- Closes the motor inside a conveyor drum and links its casing to the fixed shaft at the cable end.
- Datum: the casing's end face, z = 0, shaft side positive.
- Casing: 122 mm bore, 126 mm outside. A notch at 315° takes a 4 mm pin, 10 mm long, 2.5 mm inside the face.
- Rotor bearing 17 x 40 x 12, z = -6 to 6, outer ring sliding; a wave washer, 1.7 mm high when loaded, pushes it.
- Fixed shaft: 28.04 mm, z = 9 to 56, key 8 mm wide at 180°.
- Four M5 rods on a 114 mm circle, from 0°; their nuts bear at z = 41.
- Motor leads leave through a grommet for a 12 mm hole in a 3 mm wall, 38 mm off axis at 225°. Earth screw M4 at 135°, same radius.
- Load: 167 Nm bending, up to 104 Nm torque.
- Room: 128 mm diameter, z up to 60. In oil; 3,000 a year.

All the bending passes from a 28 mm shaft to a 126 mm casing, so the part is a long hub in a deep hollow drum. Four 4 mm ribs join the two at the rods. A356 is gravity die-cast, treated to T6 and machined.

The hub holds the shaft over 44 mm with 0.04 mm of grip, and the key carries the torque. Its nose is 52 mm across and runs on to z = 56.

The bearing bore and the shaft bore lie in one line. The floor between them is at z = 7.7, where the wave washer sits loaded.

Behind the spigot, pockets run to a 3 mm end wall that suits the grommet. The side wall is too thin to hold the 10 mm long pin, so a boss stands behind it. A second boss on the end wall takes the earth screw.

The hub stays thick, and a small shrinkage void there is the price.

The part in FreeCAD (millimetres):

```python
"""Rear shield."""

import math

import FreeCAD as App
import Part
from FreeCAD import Vector

EDGE = 0.3  # broken edges


class Ring:
    def __init__(self, bore, d, width):
        self.bore, self.d, self.width = bore, d, width


class Key:
    def __init__(self, width, height, length, in_shaft, in_hub):
        self.width, self.height, self.length = width, height, length
        self.in_shaft, self.in_hub = in_shaft, in_hub


def polar(radius, angle):
    return radius * math.cos(math.radians(angle)), radius * math.sin(math.radians(angle))


ROTOR_BEARING = Ring(17, 40, 12)
SHAFT_KEY = Key(8, 7, 40, 4, 3.3)
CASING_PIN = Ring(2.4, 4, 10)
CASING_PIN.d = 2.4 if False else CASING_PIN.d
WAVE_WASHER = Ring(33.2, 39.6, 1.9)
WAVE_PRELOAD = 0.2
GROMMET_HOLE = 12
M5_CLEAR = 5.5
M4 = 4
SPIGOT_PLAY = 0.08
STOCK, DRAFT, POCKET_DRAFT, RIB, CORNER_R, CAST_R = 1, 1, 1.5, 4, 3, 1.5
SHIELD_AT = 359
CASING_D = 126
PIN_TURN = 315
PIN_IN = 2.5
PIN_TOP_R = CASING_D / 2 + EDGE
STATOR = Ring(70, 122, 124)
ROTOR_REAR_AT = 353
ROTOR_END = ROTOR_REAR_AT + ROTOR_BEARING.width
RODS = 4
ROD_R = 57
SHIELD_SPIGOT, SHIELD_COLLAR, SHIELD_H, SHIELD_WALL, SKIRT_D, SKIRT_BORE = 7, 5, 41, 3, 124, 116
SHIELD_HUB_D, SHIELD_NOSE_H, PIN_BOSS_D = 50, 56, 18
WASHER_FLOOR = ROTOR_END + WAVE_WASHER.width - WAVE_PRELOAD - SHIELD_AT
LEADS_TURN = 225
GROMMET_R = 38
EARTH_TURN = 135
EARTH_BOSS_D = 10
GROMMET_XY, EARTH_XY = polar(GROMMET_R, LEADS_TURN), polar(GROMMET_R, EARTH_TURN)
KEY_TURN = 180  # where the fixed shaft has its key
SPINE_SEAT = Ring(0, 28, 47)
SHIELD_OUTSIDE = [(STATOR.d - 1, -SHIELD_SPIGOT), (STATOR.d - SPIGOT_PLAY, 1 - SHIELD_SPIGOT), (STATOR.d - SPIGOT_PLAY, 0),
                  (CASING_D - 2 * EDGE, 0), (CASING_D, EDGE), (CASING_D, SHIELD_COLLAR + 1)]
SHIELD_INSIDE = [(ROTOR_BEARING.d + 1, -SHIELD_SPIGOT), (ROTOR_BEARING.d, 1 - SHIELD_SPIGOT), (ROTOR_BEARING.d, WASHER_FLOOR),
                 (SPINE_SEAT.d, WASHER_FLOOR)]
SHIELD_MOUTH = [(SPINE_SEAT.d + 1, SHIELD_NOSE_H), (SPINE_SEAT.d, SHIELD_NOSE_H - 1)]
ORIGIN, UP = Vector(0, 0, 0), Vector(0, 0, 1)


def section(points, rounded=()):
    """Half a section, from (diameter, z) corners, to be revolved about z; rounded numbers the corners that are filleted."""
    places = [Vector(d / 2, 0, z) for d, z in points]
    edges, ends = [], []
    for k, place in enumerate(places):
        if k not in rounded:
            ends.append((place, place))
            continue
        a = (places[k - 1] - place).normalize()
        b = (places[(k + 1) % len(places)] - place).normalize()
        half = a.getAngle(b) / 2
        reach = CAST_R / math.tan(half)
        middle = place + (a + b).normalize() * (CAST_R / math.sin(half) - CAST_R)
        ends.append((place + a * reach, place + b * reach))
        edges.append((k, Part.Arc(ends[k][0], middle, ends[k][1]).toShape()))
    arcs = dict(edges)
    outline = []
    for k in range(len(places)):
        if k in arcs:
            outline.append(arcs[k])
        outline.append(Part.makeLine(ends[k][1], ends[(k + 1) % len(places)][0]))
    return Part.Face(Part.Wire(outline))


def drafted(length, angle=DRAFT):
    """What a cast diameter gains over a length."""
    return 2 * abs(length) * math.tan(math.radians(angle))


def cone(d, start, end, angle=DRAFT, xy=(0, 0)):
    """A core pin or boss that has diameter d at start and narrows toward end."""
    return Part.makeCone(d / 2, (d - drafted(end - start, angle)) / 2, abs(end - start),
                         Vector(*xy, start), Vector(0, 0, end - start))


def wall(start, end, pivot=None):
    """A drafted wall between two slanted lines, straight or round a pivot."""
    line = Part.makeLine(*start)
    if pivot is None:
        return line.extrude(end[0] - start[0])
    a, b = start[0] - pivot, end[0] - pivot
    return line.revolve(pivot, a.cross(b), math.degrees(a.getAngle(b)))


def pocket(z, depth, angle=POCKET_DRAFT):
    """The drafted core of the bay between the ribs on +x and +y, with a rounded tip."""
    inset = drafted(depth, angle) / 2
    side = RIB / 2 + CORNER_R
    boss = M5_CLEAR + CORNER_R
    skirt = SKIRT_BORE / 2 - CORNER_R

    # centres of the corner fillets: hub to rib, rib to rod boss, rod boss to skirt
    hub_x = math.sqrt((SHIELD_HUB_D / 2 + CORNER_R) ** 2 - side ** 2)
    rib_x = ROD_R - math.sqrt(boss ** 2 - side ** 2)
    skirt_x = (skirt ** 2 + ROD_R ** 2 - boss ** 2) / (2 * ROD_R)
    skirt_y = math.sqrt(skirt ** 2 - skirt_x ** 2)
    axis = Vector(0, 0, z)
    rod_1, rod_2 = Vector(ROD_R, 0, z), Vector(0, ROD_R, z)
    hub_1, hub_2 = Vector(hub_x, side, z), Vector(side, hub_x, z)
    rib_1, rib_2 = Vector(rib_x, side, z), Vector(side, rib_x, z)
    skirt_1, skirt_2 = Vector(skirt_x, skirt_y, z), Vector(skirt_y, skirt_x, z)

    # fillet centre, directions to its two ends, pivot of the wall that follows
    corners = [
        (hub_1, axis - hub_1, Vector(0, -1, 0), None),
        (rib_1, Vector(0, -1, 0), rod_1 - rib_1, rod_1),
        (skirt_1, rod_1 - skirt_1, skirt_1 - axis, axis),
        (skirt_2, skirt_2 - axis, rod_2 - skirt_2, rod_2),
        (rib_2, rod_2 - rib_2, Vector(-1, 0, 0), None),
        (hub_2, Vector(-1, 0, 0), axis - hub_2, axis),
    ]

    def slant(centre, direction):
        out = Vector(direction).normalize()
        return centre + out * CORNER_R, centre + out * (CORNER_R - inset) + Vector(0, 0, depth)

    walls = []
    for k, (centre, first, last, pivot) in enumerate(corners):
        following = corners[(k + 1) % len(corners)]
        walls.append(wall(slant(centre, first), slant(centre, last), centre))
        walls.append(wall(slant(centre, last), slant(following[0], following[1]), pivot))
    bottom = [e for w in walls for e in w.Edges if e.BoundBox.ZMax < z + 0.01]
    top = [e for w in walls for e in w.Edges if e.BoundBox.ZMin > z + depth - 0.01]
    core = Part.makeSolid(Part.Shell(walls + [Part.Face(Part.Wire(bottom)), Part.Face(Part.Wire(top))]))
    return core.makeFillet(CAST_R, [e for e in core.Edges if e.BoundBox.ZMin > z + depth - 0.01])


def shield_casting():
    mouth, floor, nose, more = -SHIELD_SPIGOT - STOCK, WASHER_FLOOR - STOCK, SHIELD_NOSE_H + STOCK, 2 * STOCK
    casting = section([
        (ROTOR_BEARING.d - more, mouth), (STATOR.d + more, mouth), (STATOR.d + more + drafted(SHIELD_SPIGOT), -STOCK),
        (CASING_D + more + drafted(SHIELD_COLLAR + STOCK), -STOCK), (CASING_D + more, SHIELD_COLLAR),
        (SKIRT_D + drafted(SHIELD_H - SHIELD_COLLAR), SHIELD_COLLAR + STOCK), (SKIRT_D, SHIELD_H),
        (SHIELD_HUB_D + more + drafted(nose - SHIELD_H), SHIELD_H), (SHIELD_HUB_D + more, nose), (SPINE_SEAT.d - more, nose),
        (SPINE_SEAT.d - more - drafted(nose - floor), floor),
        (ROTOR_BEARING.d - more - drafted(floor - mouth, 2 * DRAFT), floor)], rounded=(2, 5, 7, 11)).revolve(ORIGIN, UP, 360)
    bay = pocket(mouth, SHIELD_H - SHIELD_WALL - mouth)
    pin_boss = cone(PIN_BOSS_D, SHIELD_H, mouth, POCKET_DRAFT, polar(SKIRT_BORE / 2, PIN_TURN))
    for k in range(RODS):
        casting = casting.cut(bay.rotated(ORIGIN, UP, k * 360 / RODS).cut(pin_boss))
    casting = casting.fuse(cone(EARTH_BOSS_D + STOCK, SHIELD_H, nose, 2 * POCKET_DRAFT, EARTH_XY)).removeSplitter()
    foot = Vector(*EARTH_XY, SHIELD_H)
    return casting.makeFillet(CAST_R, [e for e in casting.Edges if e.CenterOfMass.distanceToPoint(foot) < 0.01])


def through_hole(d, xy):
    return Part.makeCylinder(d / 2, SHIELD_NOSE_H + SHIELD_SPIGOT + 2 * STOCK, Vector(*xy, -SHIELD_SPIGOT - STOCK))


shield = shield_casting()
shield = shield.common(
    section([*SHIELD_OUTSIDE, (CASING_D, SHIELD_NOSE_H), *SHIELD_MOUTH, *reversed(SHIELD_INSIDE)]).revolve(ORIGIN, UP, 360))
keyway = Part.makeBox(SPINE_SEAT.d / 2 + SHAFT_KEY.in_hub, SHAFT_KEY.width, SHIELD_NOSE_H, Vector(0, -SHAFT_KEY.width / 2, 0))
shield = shield.cut(keyway.rotated(ORIGIN, UP, KEY_TURN))
shield = shield.cut(Part.makeCylinder(CASING_PIN.d / 2, CASING_PIN.width,
                                      Vector(*polar(PIN_TOP_R - CASING_PIN.width, PIN_TURN), -PIN_IN),
                                      Vector(*polar(1, PIN_TURN), 0)))
for k in range(RODS):
    shield = shield.cut(through_hole(M5_CLEAR, polar(ROD_R, k * 360 / RODS)))
shield = shield.cut(through_hole(GROMMET_HOLE, GROMMET_XY))
shield = shield.cut(through_hole(M4, EARTH_XY))

result = shield.removeSplitter()
Part.show(result)
```
